- Food-service tray rack, 400 pieces a year. On each side of the rack a flat strap ties the bottom rail of a sheet frame to its top band, across two open windows.
- Datum: middle of the frame's top edge, y up. The strap lies flat on the frame's outside.
- Frame: 5.5 holes at (±18, −16) and (0, −222). Windows from y = −44 to −118 and from −140 to −214.
- M5 screws pass the upper holes, each through a 10 mm sleeve that presses on the strap.
- An M5 stud passes the lower hole, through a round boss of 46 diameter that also presses on it.
- Sleeves and boss are 16 mm long. They part the strap from an outer bar of the same outline, which has no slot and holds the stud.
- A box encloses the upper end; the inside of its lid is at y = 41.5.
- Pull: 30 N, half of the loaded lower tray.
- In view at its edges and through the windows, wiped daily.

A pull of 30 N is nothing for steel, so appearance and clamping decide the shape. The strap is laser-cut from 2 mm stainless 304, which bears daily wiping without a coating, and polished because guests see it.

It is 52 mm wide, 3 mm more than the boss on each side, and its lower end is a half circle concentric with the boss. The outer bar hides the strap from straight ahead; seen at a slant, the edges of both stand out evenly round the boss. The upper end runs to y = 34 inside the box, with 3 mm corners.

Two 5.5 mm holes match the frame's upper screws. At the foot there is an upright slot, 7 × 46 mm, and the stud stands at its lower end with 1 mm of play on either side. The clamped boss carries the pull by friction. Even across the two upper holes, the least section, 41 × 2 = 82 mm² of steel remains, or 0.4 MPa.

The part in OpenSCAD (millimetres):

```openscad
// Hanger strap. The inner bar, which lies on the side frame.

$fn = 96;

SHEET_T = 2;
HANGER = [52, 20];  // the strap's width; its 20 places the outer bar and is not used here
HANGER_TOP = 34;
HANGER_SLOT = [7, 46];
RAIL_SCREW_Y = -222;
RACK_SCREWS = [[-18, -16], [18, -16]];
CLEAR_5 = 5.5;
CORNER_R = 3;

HANGER_SLOT_Y = RAIL_SCREW_Y + (HANGER_SLOT[1] - HANGER_SLOT[0]) / 2;
slotted = true;

// Round holes at the points, to be cut from a sketch.
module holes(points, d) {
    for (p = points)
        translate(p) circle(d = d);
}

// Upright slot, centred, with its overall length and width.
module slot(length, width) {
    hull()
        for (s = [-1, 1])
            translate([0, s * (length - width) / 2]) circle(d = width);
}

module bar() {
    hull() {
        translate([0, RAIL_SCREW_Y]) circle(d = HANGER[0]);
        for (s = [-1, 1])
            translate([s * (HANGER[0] / 2 - CORNER_R), HANGER_TOP - CORNER_R])
                circle(r = CORNER_R);
    }
}

linear_extrude(height = SHEET_T)
    difference() {
        bar();
        holes(RACK_SCREWS, CLEAR_5);
        if (slotted)
            translate([0, HANGER_SLOT_Y]) slot(HANGER_SLOT[1], HANGER_SLOT[0]);
        else
            holes([[0, RAIL_SCREW_Y]], 5);
    }
```
